After the sample, a spectrophotometer's light falls on a photodiode, soldered to a small upright circuit board. Design the support that holds this board square to the beam.

- **Datum:** the line through two bosses in the plastic deck, 12 mm either side of the beam, each with a pilot hole for a 2.9 screw. The beam runs 29 above the deck.
- **Board:** 54 wide, 26 high, centred on the beam. Two holes of 3.2 lie level with the beam, 45 apart. Its back is 16 behind the datum line, with solder joints that need room.
- **Room:** up to 24 behind the line, 9 in front of it, 29 to each side of the beam, and 43 above the deck.
- **Assembly:** the board goes on first. The whole is then lowered in and fixed from above.
- **Load:** a few grams, and the push of a small plug by hand.
- **Yearly need:** 2,000.

An angle with a single bend does this. It is laser cut from aluminium 5052-H32, 1 mm thick, which takes an inside radius of 1. At 2,000 a year it needs no tool of its own.

The upright's outer face stands 22 behind the datum line, close to the room's rear wall, so the foot has to run forward, under the board. That also puts the two screws in the open. With the board fitted, a screwdriver still reaches them from above, about 14 in front of its face. The foot is 28 long, and its holes are 3.4 for 2.9 screws, which leaves a little room to centre the diode.

Two holes of 4.2, 45 apart and 29 up, take clinched standoffs. These hold the board 5 off the sheet, clear of its solder joints.

The upright is 56 wide and 41 high, which leaves 1 at each side and 2 under the lid.

The model, in build123d:

```python
"""Detector bracket. The origin lies on the deck, under the beam, at the upright's outer face.

x points to the rear and z up, so the datum line through the bosses is at x = -22.
DECK and BEAM are levels in the instrument; only their difference, 29, counts here.
"""

from build123d import *

DRAFT = 1
DECK = 56
BEAM = 85
DETECTOR_PITCH = 45
DETECTOR_FOOT = (12, -22)
BRACKET_PATH, BRACKET_W = [(-28, 0.5), (-0.5, 0.5), (-0.5, 41)], 56


def disc(d, x=0, y=0):
    return Face(Wire.make_circle(d / 2, Plane((x, y, 0))))


def drafted(face, z0, z1, draft=DRAFT):
    """The outline drawn from level z0 to z1, narrowing on the way by the draft."""
    solid = Solid.extrude(face.face().moved(Pos(0, 0, z0)), (0, 0, z1 - z0))
    sides = [f for f in solid.faces() if abs(f.normal_at().Z) < 0.5]
    return solid.draft(sides, Plane((0, 0, z0), z_dir=(0, 0, z1 - z0)), draft) if draft else solid


def pocket(face, z0, z1, draft=0):
    add(drafted(face, z0, z1, draft), mode=Mode.SUBTRACT)


def across(face, y0=-260, y1=260):
    """An outline in x and z, drawn along y."""
    return Solid.extrude(face.face().moved(Pos(0, y0) * Plane.XZ.location), (0, y1 - y0, 0))


def strip(path, y0, y1, thickness=1, radius=1):
    """Sheet bent along a path in x and z."""
    with BuildSketch() as section:
        with BuildLine():
            FilletPolyline(*path, radius=radius + thickness / 2)
        trace(line_width=thickness)
    return across(section.sketch, y0, y1)


with BuildPart() as p:
    add(strip(BRACKET_PATH, -BRACKET_W / 2, BRACKET_W / 2))
    with Locations((DETECTOR_FOOT[1], 0)), GridLocations(0, 2 * DETECTOR_FOOT[0], 1, 2):
        pocket(disc(3.4), 0, 1)
    with BuildSketch(Plane.YZ), Locations((0, BEAM - DECK)), GridLocations(DETECTOR_PITCH, 0, 2, 1):
        Circle(2.1)
    extrude(amount=-1, mode=Mode.SUBTRACT)

result = p.part
```
